- Opens two gripper jaws when air at 5 bar pushes it down; a spring returns it and shuts them.
- Datum: axis and lower face (z 0) of a stainless cylinder with a 14 mm bore, whose roof is at z 12.3.
- A guide plate lies across the cylinder's open lower end, z 0 to −3, with a 6.5 mm hole.
- Spring round the piston, standing on the plate: 13 mm outside, 10.6 mm inside. It is 8.7 mm long at 32 N with the jaws shut on a part, and must not be squeezed below 6.1 mm, where it gives 49 N.
- Seal: O-ring 11 × 1.5 mm.
- The jaws' levers lap at the axis with 1.6 mm between them. With the jaws shut, their tops are at z −5.3. A 2.5 mm pin at z −9.4 joins them to the piston.
- Millions of strokes. Number a year: 200.

Air gives 0.5 × 154 mm² = 77 N, enough for the spring's 49 N and the seal's friction. Brass C360 turns easily, and chrome plate gives it a hard skin against the stainless bore and guide.

The head is 13.92 mm wide and 3.2 mm high. Its groove, 11.35 mm across, squeezes the O-ring by 12 %, enough to seal without much drag. With the jaws shut, the head stays 0.4 mm below the roof, so the spring's force goes into the part and not into the cylinder.

Under the head, a 9.2 mm shank fits inside the spring. It ends 2.6 mm above the guide plate and lands there, which stops the spring at 6.1 mm. The 6.44 mm rod slides in the guide.

Two flats leave a 1.5 mm tongue between the levers, with a 2.48 mm reamed hole that holds the pin tight. Beside the hole about 5.7 mm² remain: even the full 77 N gives only 14 MPa.

The model, in build123d:

```python
"""Gripper piston. Air drives it down against its spring; its tongue lies between the jaws' levers. Its O-ring is squeezed 12 % and runs in pneumatic grease. The cylinder's lower face is at z = -17.3 here."""

import functools
import math
from types import SimpleNamespace as Sizes
from build123d import *

DRILL_POINT = 140
FIT = 0.04
TIGHT = 0.02
CYLINDER = Sizes(collar=(9.5, 2.6), cone=4.6, d=21.5, flange=(35, 3.8), low=-17.3, bore=14, screw_x=14, vent=(2, 215))  # vent: its size and heading
PISTON = Sizes(top=-5, head=3.2, groove=11.35, stop=9.2, rod=6.5, tongue=1.5, tongue_z=-21.6, pin_z=-26.7, stroke=2.6)
PIN = 2.5
PLUS_Y = (0, 1, 0)
CUT = Mode.SUBTRACT


def tan(degrees):
    return math.tan(math.radians(degrees))


def both(size, about=0):
    return about - size, about + size


PISTON_TOP = PISTON.top - 0.4
PISTON_GROOVE = (PISTON.groove, both(1, PISTON_TOP - PISTON.head / 2))


def outline(points):
    """A closed outline through (x, y), or (x, y, radius) at a rounded corner."""
    flat = [p[:2] for p in points]
    if sum(a[0] * b[1] - b[0] * a[1] for a, b in zip(flat, flat[1:] + flat[:1])) < 0:
        flat.reverse()
    with BuildSketch() as sketch:
        Polygon(*flat, align=None)
        for x, y, radius in (p for p in points if len(p) == 3):
            fillet(sketch.vertices().sort_by_distance((x, y, 0))[0], radius)
    return sketch.sketch


def rectangle(x, y, radius=0):
    corners = [(x[0], y[0]), (x[1], y[0]), (x[1], y[1]), (x[0], y[1])]
    return outline([(*c, radius) for c in corners] if radius else corners)


def half_section(points):
    """Half of a turned section through (r, z), or (r, z, chamfer)."""
    corners = []
    for before, here, after in zip(points[-1:] + points[:-1], points, points[1:] + points[:1]):
        at = Vector(here[:2])
        if len(here) == 3:
            corners += [tuple(at + (Vector(other[:2]) - at).normalized() * here[2])[:2] for other in (before, after)]
        else:
            corners.append(here)
    return Plane.XZ * outline(corners)


def pad(sketch, low, high, plane=Plane.XY, mode=Mode.ADD, taper=0):
    extrude(plane.offset(low) * sketch, amount=high - low, dir=plane.z_dir, taper=taper, mode=mode)


def facing(spots, way):
    return [Location(Plane(origin=spot, z_dir=way)) for spot in spots]


@functools.cache
def hole_shape(steps, point):
    """The room of a hole down from z = 0: (diameter, depth) corners, ending flat or in the drill's point."""
    d, depth = steps[-1]
    tip = depth + point * d / 2 / tan(DRILL_POINT / 2)
    with BuildPart() as hole:
        revolve(half_section([(0, 0), *((d / 2, -z) for d, z in steps), (0, -tip)]), Axis.Z)
    return hole.part


HOLE_TABLE = []  # the holes cut so far, as a drawing lists them


def holes(spots, way, steps, point=False, kind="stepped"):
    """Holes that open toward way at each spot."""
    shape = hole_shape(tuple(steps), point)
    HOLE_TABLE.append(Sizes(kind=kind, spots=spots, way=way, steps=steps, blind=point, shape=shape))
    with Locations(*facing(spots, way)):
        add(shape, mode=CUT)


def reamed(spots, way, d, depth, through=False):
    """Holes for pins, with a lead-in."""
    pilot = round(d - 0.2, 1)
    holes(spots, way, [(d + 0.4, 0), (d, 0.2), (d, depth), *([] if through else [(pilot, depth), (pilot, depth + 0.6)])], not through, "reamed")


p = PISTON
r, top, stop, low = CYLINDER.bore / 2 - FIT, PISTON_TOP, CYLINDER.low + p.stroke, p.pin_z - 3
under, groove, (below, above) = top - p.head, PISTON_GROOVE[0] / 2, PISTON_GROOVE[1]
with BuildPart() as piston:
    revolve(half_section([(0, top), (r, top, 0.2), (r, above), (groove, above), (groove, below), (r, below), (r, under), (p.stop / 2, under),
                          (p.stop / 2, stop), (p.rod / 2 - 0.03, stop), (p.rod / 2 - 0.03, low, 0.3), (0, low)]), Axis.Z)
    for y in ((p.tongue / 2, p.rod), (-p.rod, -p.tongue / 2)):
        pad(rectangle(both(p.rod), y), low, p.tongue_z, mode=CUT)
    reamed([(0, p.tongue / 2, p.pin_z)], PLUS_Y, PIN - TIGHT, p.tongue, through=True)

result = piston.part
```
